A rod beside a robot's lower arm keeps the elbow linkage parallel to the base, with its two pins 520 mm apart. At each end sits a bought female M14 rod end, one right-hand and one left-hand, 57 mm from eye to shank end and tapped 25 deep, locked by a 7 mm thin nut. The fitter must be able to trim the length in place to level the tool. Pull and push reach 6.5 kN when the arm hits a stop; the robot works indoors, and 300 are built yearly.

Nothing more than a straight bar is needed: bright C45, 14 mm thick, sawn to 442 mm and painted between its threads. The bar's own diameter is the thread's, so no turning is required.

The length follows from 520 - 2 × (57 - 18), with 18 mm of thread in each rod end. The threads are 28 mm long, so with the 7 mm nut each end can go 3 mm further in.

One end has a right-hand thread and the other a left-hand one. Turning the bar then changes the length by 4 mm a turn, with both ends still pinned, and the thin nuts lock it.

Push decides the thickness. Pinned over 520 mm, a 14 mm steel bar buckles at about 14 kN, twice the load. In the thread, 6.5 kN over 115 mm² is 57 MPa. Both ends have 1.5 mm chamfers to start the thread.

The part in CadQuery (millimetres):

```python
"""Rear rod."""

import cadquery as cq

LOWER_ARM = 520
ROD_CHAMFER = 1.5
ROD = 14
ROD_IN = 18
EYE_LONG = 57


def rod_length(span):
    return span - 2 * (EYE_LONG - ROD_IN)


def tie_rod(span):
    """Right-hand thread at z = 0, left-hand at the far end."""
    return (
        cq.Workplane("XY")
        .circle(ROD / 2)
        .extrude(rod_length(span))
        .edges("%CIRCLE")
        .chamfer(ROD_CHAMFER)
    )


def make_rear_rod():
    return tie_rod(LOWER_ARM)


result = make_rear_rod()
```
